Please design the insulation between one slot of a motor's stator core and the two coil legs in it. The drive runs from 240 V mains, and the winding may reach 140 °C.

Measured from the motor's axis, the slot lies between two teeth 30° apart, each 5.6 mm wide with parallel flanks. The tooth tips' undersides meet the flanks 24.8 mm out, measured along the tooth. The slot's floor is two flats, 33.5 mm out and square to the teeth, with 0.3 mm corner radii. The opening to the bore is 2.6 mm wide, and a winding needle passes through it. The core is 45 mm long. On each end lies a plastic former 1.2 mm thick, whose saddles are 0.1 mm narrower than the tooth on each side. Wire is pulled tight round these ends. Epoxy is then poured round the coils' heads and through the slots. Each motor has twelve slots, so 240,000 a year.

Every square millimetre of insulation displaces copper, so I want a thin sheet rather than a moulded wall. PET film faced with polyester fleece, 0.25 mm thick, suits class F. It is cut on a steel-rule die and creased hot over a form.

One piece follows both flanks and the floor. Its outer bends have a radius of 0.5 mm, larger than the slot's 0.3 mm, so they do not ride on the corners. A flap of 2.4 mm at each side folds behind the tooth tip and keeps wire off the steel there. The flaps leave a passage of 2.8 mm, wider than the slot's opening, so the needle does not catch them.

The liner is 47 mm long. It stands out 1 mm at each end beside the former's saddle, and so covers the core's sharp edge where the wire turns. Over its end the way from wire to core is only 1 + 0.25 = 1.25 mm, and 240 V mains asks for some 2.5 mm along a bare surface. The liner therefore relies on the epoxy to fill these ends, and must not be used in an unpotted motor.

The part in CadQuery (millimetres):

```python
"""Slot liner."""

from math import cos, radians, sin
import cadquery as cq

TEETH = 12
SHEET = 0.5
SHEETS = 90
STACK_L = SHEET * SHEETS
TOOTH_W = 5.6
SHOE_R = 24.8
YOKE_R = 33.5
LINER_T, LINER_FLAP, LINER_CUFF = 0.25, 2.4, 1  # slot liner, which stands out of both ends of the stack


def polar(radius, angle):
    return radius * cos(radians(angle)), radius * sin(radians(angle))


def turned(point, angle):
    """A point turned about the origin."""
    c, s = polar(1, angle)
    return point[0] * c - point[1] * s, point[0] * s + point[1] * c


def liner_corners(inset):
    """One face of a slot's liner, about X, from flap to flap."""
    half_pitch, flank = 180 / TEETH, -TOOTH_W / 2 - inset
    side = [turned(corner, half_pitch) for corner in (
        (SHOE_R + inset, -TOOTH_W / 2 - LINER_FLAP), (SHOE_R + inset, flank), (YOKE_R - inset, flank))]
    return [*side, ((YOKE_R - inset) / cos(radians(half_pitch)), 0), *[(x, -y) for x, y in side[::-1]]]


liner = (
    cq.Workplane("XY")
    .polyline([*liner_corners(0), *liner_corners(LINER_T)[::-1]])
    .close()
    .extrude(STACK_L / 2 + LINER_CUFF, both=True)
)

# every bend is rounded, the flaps' ends stay sharp
for inset in (LINER_T, 0):
    bends = [cq.Vector(x, y, 0) for x, y in liner_corners(inset)[1:-1]]
    liner = (
        liner.edges("|Z")
        .filter(lambda e: any((e.Center() - bend).Length < 1e-4 for bend in bends))
        .fillet(2 * LINER_T - inset)
    )

result = liner
```
